On two joints of a robot arm, the input hub of a strain wave reducer sits on a keyed 14 mm motor shaft and must be kept from creeping along it. Hub and shaft end flush with each other: the hub is 28 mm across, with three M3 threads, 9 mm deep, on a 21 mm circle, and the shaft has an M4 thread, 11 mm deep, in its centre. The piece that ties them turns at up to 5,000 rpm in grease, takes a thrust of 200 N either way while the key carries the torque, has 12 mm of height including its screw heads inside a 50 mm cup, and is needed 2,000 times a year.

A flat disc does this: one M4 screw ties it to the shaft and three M3 screws tie it to the hub, so it holds the hub in both directions. It is laser cut from 3 mm DC01 sheet, since no face needs more than the sheet's own flatness.

The disc is 30 mm across, 1 mm past the hub all round. That leaves 2.8 mm of metal outside the 3.4 mm holes. The thrust comes to 67 N on each M3 screw. With 3 mm of sheet, an M4 x 12 screw reaches 9 mm into the shaft and an M3 x 10 screw 7 mm into the hub, both short of the threads' ends. Disc and M4 head together stand 7 mm high, which leaves 5 mm to the cup's floor.

CAD program (CadQuery, mm):

```python
"""Wave washer."""

import cadquery as cq

CLEAR = {3: 3.4, 4: 4.5, 5: 5.5, 10: 11}

WAVE_HUB_D, WASHER_T = 28, 3
WAVE_BOLTS = (21 / 2, 60, 360, 3)  # radius, start angle, angle, count

result = (
    cq.Workplane("XY")
    .circle((WAVE_HUB_D + 2) / 2)
    .circle(CLEAR[4] / 2)
    .polarArray(*WAVE_BOLTS)
    .circle(CLEAR[3] / 2)
    .extrude(WASHER_T)
)
```
